A toothed belt drives the reducer that tilts a robot's wrist. This part sits on the reducer's input shaft. Datum: the shaft's shoulder, outwards in mm.

- Shaft: 12 across, 11.5 long. Its key is 4 wide, stands 7.5 from the axis and runs from 0.5 to 8.5.
- Belt: HTD 5M, 9 wide, its middle at 6. The motor's pulley has 24 teeth and flanges; the ratio must be 4:3.
- The closed belt is slipped on sideways at assembly, over this part.
- The reducer's case ends at −0.5; a cover begins at 13.5.
- Peak torque 1.1 N·m at up to 3,600 rpm, reversing.
- It must not creep along the shaft, and must come off for service.
- Dry, under a cover. One per robot, 400 a year.

The ratio asks for 24 × 4 / 3 = 32 teeth, which makes the pulley 49.8 mm across its tips. The peak torque pulls the belt with only 1.1 / 0.0255 = 43 N, so aluminium is ample and keeps the inertia low. The blank is turned, its grooves are milled and its keyway is broached.

It has no flanges, because the belt must slide on from the side; those on the motor's pulley guide it. A width of 12 mm leaves 1.5 mm beside the belt at each edge and ends 1.5 mm under the cover.

The key bears on about 8 × 1.5 mm, at some 15 MPa. An M4 set screw presses on the key and stops any creep. It goes in through the bottom of a tooth groove in line with the keyway, so no hub is needed, which would not fit under the cover. Loosening it frees the pulley.

The part in CadQuery (millimetres):

```python
"""Bend pulley."""

import math
import cadquery as cq

BELT_PITCH = 5
LARGE_TEETH = 32
GROOVE_W = 3.2
GROOVE_DEPTH = 2.1
LARGE_OD = round(LARGE_TEETH * BELT_PITCH / math.pi - 1.14, 2)
PULLEY_W = 12
BEND_SHAFT = 12
EDGE = 0.3
SET_SCREW = (4, 19)  # metric thread, depth
BEND_KEY = (4, 7.8)  # DIN 6885 on the 12 shaft

blank = (
    cq.Workplane("XY")
    .circle(LARGE_OD / 2)
    .circle(BEND_SHAFT / 2)
    .extrude(PULLEY_W)
    .faces("<Z or >Z")
    .edges()
    .chamfer(EDGE)
)

# belt grooves, open to the outside
groove_start = LARGE_OD / 2 - GROOVE_DEPTH + GROOVE_W / 2
groove_end = LARGE_OD / 2 + 4
grooves = (
    cq.Workplane("XY", origin=(0, 0, -1))
    .polarArray((groove_start + groove_end) / 2, 0, 360, LARGE_TEETH)
    .slot2D(groove_end - groove_start + GROOVE_W, GROOVE_W)
    .extrude(PULLEY_W + 2)
)

# the set screw goes in through a groove
set_screw = (
    cq.Workplane("YZ", origin=(LARGE_OD / 2, 0, PULLEY_W / 2))
    .circle(SET_SCREW[0] / 2)
    .extrude(-SET_SCREW[1])
)

keyway = cq.Workplane("XY", origin=(0, 0, -1)).box(
    BEND_KEY[1], BEND_KEY[0], PULLEY_W + 2, centered=(False, True, False)
)

result = blank.cut(grooves).cut(set_screw).cut(keyway)
```
